This part closes the lower end of a small air cylinder and takes the piston's landing. Heights are from its underside, which rests on a 1.2 mm circlip in a 28 mm recess.
- The recess ends at 1.5 mm; above it the bore is 26 mm, with a 20° lead-in up to 2.7 mm.
- It seals with a 23 x 1.5 mm O-ring.
- A 2 mm air hole in the bore wall starts at 5.6 mm and must stay open.
- A rubber ring, 17 mm outside, 11 mm inside and 1.5 mm thick, is glued on top; its upper face must lie at 6.9 mm. The piston lands on it with up to 330 N.
- Air at up to 8 bar, -10 to +80 °C.
- It must come out for service once the circlip is off.
- 1,000 a year.

Everything here is round and on one axis, so the cap is turned from aluminium 6061-T6 bar and anodised. At 8 bar the air pushes it down with 0.8 x π/4 x 26² = 425 N, and the flat rim of its underside passes that to the circlip.

The flange is 27.9 mm across and 1.4 mm thick, which leaves 0.1 mm in the recess so that the circlip can snap in. The plug is 25.9 mm. Its groove has a floor of 23.6 mm, so the 1.5 mm cord is squeezed into 1.2 mm, or 20%.

The top face is at 5.4 mm, which puts the rubber at 6.9 mm and stays 0.2 mm below the air hole. A stub 10.9 mm across centres the ring for gluing. It is 0.8 mm high, so the piston meets rubber 0.7 mm before it could meet metal.

A plain flat underside would give no hold for taking the cap out: the gap around the flange is 0.05 mm, and the O-ring grips the bore. So there is a blind M3 hole in the middle of the underside, drilled 4 mm deep and threaded for 3 mm, and a screw can pull it; 1.4 mm of metal stays above the drill's point. It must not be blown out with line air, which would drive it with up to 425 N.

The part in CadQuery (millimetres):

```python
"""Base cap."""

import cadquery as cq

EDGE = 0.3  # broken edges
SINK = 0.15  # countersink of a tapped hole, beyond the thread
M3 = (3, 0.5, 2.5)  # diameter, pitch, tap drill
RECESS_D = 28  # takes the cap's flange
CAP_SEAT_D = 26
CAP_PLAY = 0.1
CAP_FLANGE, CAP_H = 1.4, 5.4  # heights from its underside
CAP_GROOVE_Z, CAP_GROOVE_W, CAP_GROOVE_D = 2.6, 2.1, 23.6
STUB_D, STUB_H = 10.9, 0.8  # centres the rubber ring
PULL_THREAD, PULL_DRILLED = 3, 4  # depths of the blind hole for a screw that pulls the cap out


def stub_section(z):
    """The half section of the rubber ring's stub, on a face at that height."""
    return [(STUB_D / 2, z), (STUB_D / 2, z + STUB_H - EDGE), (STUB_D / 2 - EDGE, z + STUB_H)]


FLANGE_R, PLUG_R = (RECESS_D - CAP_PLAY) / 2, (CAP_SEAT_D - CAP_PLAY) / 2
CAP_SECTION = [
    (FLANGE_R, 0), (FLANGE_R, CAP_FLANGE - EDGE), (FLANGE_R - EDGE, CAP_FLANGE), (PLUG_R, CAP_FLANGE),
    (PLUG_R, CAP_GROOVE_Z), (CAP_GROOVE_D / 2, CAP_GROOVE_Z),
    (CAP_GROOVE_D / 2, CAP_GROOVE_Z + CAP_GROOVE_W), (PLUG_R, CAP_GROOVE_Z + CAP_GROOVE_W),
    (PLUG_R, CAP_H - EDGE), (PLUG_R - EDGE, CAP_H), *stub_section(CAP_H)]

cap = (
    cq.Workplane("XZ")
    .polyline([(0, 0), *CAP_SECTION, (0, CAP_H + STUB_H)])
    .close()
    .revolve(360, (0, 0, 0), (0, 1, 0))
    # up from the underside
    .faces("<Z").workplane(origin=(0, 0, 0))
    .cskHole(M3[0], M3[0] + 2 * SINK, 90, PULL_THREAD)
    .faces("<Z").workplane(origin=(0, 0, 0))
    .hole(M3[2], PULL_DRILLED)
)

result = cap
```
